Close the left of an indoor switch box whose U-shaped body of 1.5 mm sheet forms the front, underside and rear, 326 mm long and 178.5 high. With y from the front face and z from the underside, the wall carries the cover's 4 mm hinge rivet at y 333.5, z 169 and stops the cover, whose top sheet ends 7.5 mm ahead of that axis, at 100° open; it also holds a crank's 6 mm rivet at 225, 117, loaded sideways with up to 200 N, and a pan's M4 screws at y 44, 198 and 295, z 10. Conduits of ½, ¾, 1, 1¼ and 2 in enter round 281, 103 and need holes of 22.2, 28.2, 34.9, 44 and 62.7 mm, the smallest open from the start; the shop makes 3,000 a year and cannot half shear concentric rings.

Five conduit sizes share one centre, and half-sheared rings are ruled out. I therefore laser the rings as slits 1.1 mm wide, each ring held by four ties of 2 mm that the electrician breaks. The ties are turned 45° from one ring to the next, so neighbouring rings do not hang on ties in line.

The wall is 1.5 mm DC01 like the body it is welded to. Three flanges, reaching 16 mm in from the outer face, lie inside the body's front, underside and rear and take the spot welds. The rear flange stops at z 140, because above 143 the sheet runs straight on as the hinge ear.

The ear's top edge lies 7.5 mm from the hinge axis and slopes 10°, so the end of the cover's top sheet lands on it at 100°. The pan's M4 screws get 5 mm holes, which leave room to find its threads. Powder coat goes on after welding.

The model, in build123d:

```python
"""Left side."""

from math import degrees
from build123d import *

SHEET = 1.5
TAIL_HOLE = 6.2
LENGTH = 326
HEIGHT = 180
WALL_H = HEIGHT - SHEET
LAP = 16  # spot-welding flange of a side
HINGE_Y, HINGE_Z, COVER_OPEN = LENGTH + 7.5, 169, 100
KNOCKOUT_AT = (281, 103)
CONDUIT_HOLES = (22.2, 28.2, 34.9, 44, 62.7)  # 1/2, 3/4, 1, 1 1/4 and 2 in trade sizes; the smallest is out
SLIT, TIE = 1.1, 2  # the rings are slit instead of half sheared
HUB = (65, 117)
CRANK_AT = (225, HUB[1])
PAN_SCREW_Z = 10
PAN_SCREWS_Y = (44, 198, 295)


def bent(t, *points, radius=None):
    """Section of a bent sheet from the corners of its middle line; the inside radius is t unless given."""
    with BuildLine() as middle:
        FilletPolyline(*points, radius=radius or 1.5 * t)
    skin = middle.wire().offset_2d(t / 2, side=Side.LEFT, closed=False)
    other = middle.wire().offset_2d(t / 2, side=Side.RIGHT, closed=False)
    ends = [Edge.make_line(skin @ u, min(other @ 0, other @ 1, key=lambda p: (p - skin @ u).length)) for u in (0, 1)]
    face = Face(Wire([*skin.edges(), *other.edges(), *ends]))
    return face if face.normal_at().Z > 0 else -face


def arc_slot(r, start, sweep, width, pin_d):
    """A curved slot with round ends; with pin_d at 0, as here, it spans just the given sweep."""
    trim = degrees((width - pin_d) / 2 / r)
    with BuildSketch() as slot:
        SlotArc(CenterArc((0, 0), r, start + trim, sweep - 2 * trim, mode=Mode.PRIVATE), width)
    return slot.sketch


def hinge_ear():
    """Drawn about the hinge; its top stops the open cover."""
    top = HINGE_Y - LENGTH
    with BuildSketch() as ear:
        Polygon((-8.5, -14.5), (3, -14.5), (13, -2), (13, top), (-8.5, top), align=None)
        fillet(ear.vertices(), 1.5)
    return ear.sketch


def knockout_slits():
    """Concentric rings, each held by four ties."""
    with BuildSketch() as slits:
        for i, d in enumerate(CONDUIT_HOLES[1:]):
            r = (d - SLIT) / 2
            tie = degrees(TIE / r)
            for start in range(45 * i, 45 * i + 360, 90):
                add(arc_slot(r, start + tie / 2, 90 - tie, SLIT, 0))
    return slits.sketch


hand = -1

inward, mid, near = -hand, SHEET / 2, 1.5 * SHEET
corner = 3 * SHEET  # where the flanges' bends begin
ear_z = HINGE_Z - 26  # the root of the ear
face = Plane.YZ.offset(min(0, inward * SHEET))
with BuildPart() as side:
    with BuildSketch(face):
        Polygon((corner, corner), (LENGTH - corner, corner), (LENGTH - corner, WALL_H), (corner, WALL_H), align=None)
        Polygon((LENGTH - corner, ear_z), (LENGTH, ear_z), (HINGE_Y, HINGE_Z - 14.5), (HINGE_Y, HINGE_Z), (LENGTH, WALL_H - 1),
                (LENGTH - 1, WALL_H), (LENGTH - corner, WALL_H), align=None)
        with Locations(Location((HINGE_Y, HINGE_Z), 90 - COVER_OPEN)):
            add(hinge_ear())
        with Locations((HINGE_Y, HINGE_Z)):
            Circle(2.1, mode=Mode.SUBTRACT)
        with Locations(CRANK_AT):
            Circle(TAIL_HOLE / 2, mode=Mode.SUBTRACT)
        with Locations(*[(y, PAN_SCREW_Z) for y in PAN_SCREWS_Y]):
            Circle(2.5, mode=Mode.SUBTRACT)
        if hand < 0:
            with Locations(KNOCKOUT_AT):
                Circle(CONDUIT_HOLES[0] / 2, mode=Mode.SUBTRACT)
                add(knockout_slits(), mode=Mode.SUBTRACT)
    extrude(amount=SHEET)
    for y, way, top in ((near, 1, WALL_H), (LENGTH - near, -1, ear_z - 3)):
        with BuildSketch(Plane.XY.offset(corner + 1)):
            add(bent(SHEET, (inward * LAP, y), (inward * mid, y), (inward * mid, y + way * 5)))
        extrude(amount=top - corner - 1)
    with BuildSketch(Plane.XZ.offset(-corner - 1)):
        add(bent(SHEET, (inward * LAP, near), (inward * mid, near), (inward * mid, near + 3)))
    extrude(amount=2 * corner + 2 - LENGTH)

result = side.part
```
